On the hollow shaft that rolls a robot's upper arm, a gear wheel is screwed to the shaft's end and has to hold a taper roller bearing's inner ring in place. This part fills the space between them. The shaft is 90.02 mm in diameter there. From the bearing's face to the wheel's face is 6.5 mm, of which a shim of about 0.5 mm, 110 mm across and picked at assembly, takes its share. The wheel's recess is 112 mm wide. Thrust reaches about 10 kN, in oil; 300 a year.

All this part does is pass thrust squarely, so it is a plain ring with two parallel faces. Its height is 6.0 mm, which leaves 0.5 mm for the shim. The fitter then sets the bearing's preload by changing the shim, and the ring is the same in every arm.

The bore is 90.2 mm, 0.18 mm over the shaft, so it slides on by hand and lies flat. The outside is 104 mm: inside the shim's edge, and 4 mm a side clear of the wheel's recess. Inside their chamfers the faces have 1,860 mm², so 10 kN presses on them with 5 MPa.

C45 is more than hard enough for that. The ring is turned from thick-walled tube, which wastes little, and its edges have 0.4 mm chamfers so that no burr lifts it off its seat.

CAD program (FreeCAD, mm):

```python
"""Preload ring."""

import FreeCAD as App
import Part
from FreeCAD import Vector

SHIM_T = 0.5
HUB_PILOT = 90


def sleeve(bore, outside, z0, z1):
    base = Vector(0, 0, z0)
    return Part.makeCylinder(outside / 2, z1 - z0, base).cut(Part.makeCylinder(bore / 2, z1 - z0, base))


ring = sleeve(HUB_PILOT + 0.2, 104, 0, 6.5 - SHIM_T)
rims = [e for e in ring.Edges if isinstance(e.Curve, Part.Circle)]

result = ring.makeChamfer(0.4, rims)
Part.show(result)
```
